A plain 40 mm h7 shaft slides through this ring, which must then be locked to it with hand tools and turn with it at up to 1,500 rpm, and now and then survive 15 kN of radial load and 3 kN of thrust. Nine 12 mm balls run round it on a 60 mm pitch circle, with 0.03 mm of radial play shared with the outer ring; on each side, measured from their plane, a rubber lip with a free bore of 51.5 mm rubs at 8.6 to 8.9 mm, and a pressed-on steel hub with a bore of 51.92 mm sits between 9.7 and 14.9 mm. The housing round it reaches 19.3 mm to each side at shaft height, and tools must get past that. Yearly need: 200,000.

The ring needs a hard raceway and a tough place to lock it, so it's turned from soft 100Cr6 tube and hardened by induction only round the raceway.

The bore is 40.01 mm, to slide on the shaft. A ground land of 52 mm squeezes the lips by 0.25 mm and grips the hubs. The raceway's radius is 6.2 mm, with 4 mm of steel under it.

One end is 19 mm long and the other 30.2 mm. The long end takes two M8 x 1 set screws, 120 degrees apart and 22.2 mm from the balls, where a 4 mm key clears the housing. They push the shaft against the far side of the bore, which makes three contacts. The wall is 6 mm, so the fine pitch gives over five turns of thread. Whether the screws hold 3 kN has to be tested.

Small countersinks and 2 mm rounded ends spare the lips when the seals slide on.

CAD program (build123d, mm):

```python
"""Inner ring."""

from build123d import *

BORE_D = 40.01  # 40 +0.018/0, which slides on a 40 h7 shaft
LAND_D, INNER_LENGTH, SHORT_END, END_R = 52, 49.2, 19, 2
BALL_D = 12
PITCH_D = 60
RACE_R, RADIAL_PLAY = 6.2, 0.03
SCREW_D = 8
SCREW_SINK_D = 9  # a countersink that spares the seal's lip on its way over the holes
SCREW_FROM_END, SCREW_ANGLES = 8, (-50, 70)
LONG_END = INNER_LENGTH - SHORT_END
SCREW_AT = SCREW_FROM_END - LONG_END
INNER_RACE_CENTRE = (PITCH_D - BALL_D) / 2 - RADIAL_PLAY / 4 + RACE_R

with BuildPart() as ring:
    with BuildSketch(Plane.XZ) as section:
        with Locations((BORE_D / 2, -LONG_END)):
            Rectangle((LAND_D - BORE_D) / 2, INNER_LENGTH, align=Align.MIN)
        fillet(section.vertices(), END_R)
        with Locations((INNER_RACE_CENTRE, 0)):
            Circle(RACE_R, mode=Mode.SUBTRACT)
    revolve(axis=Axis.Z)
    for angle in SCREW_ANGLES:  # M8 x 1
        with Locations(Rot(Z=angle) * Plane.YZ.location * Pos(0, SCREW_AT, LAND_D / 2)):
            CounterSinkHole(SCREW_D / 2, SCREW_SINK_D / 2, LAND_D - BORE_D, 90)

result = ring.part
```
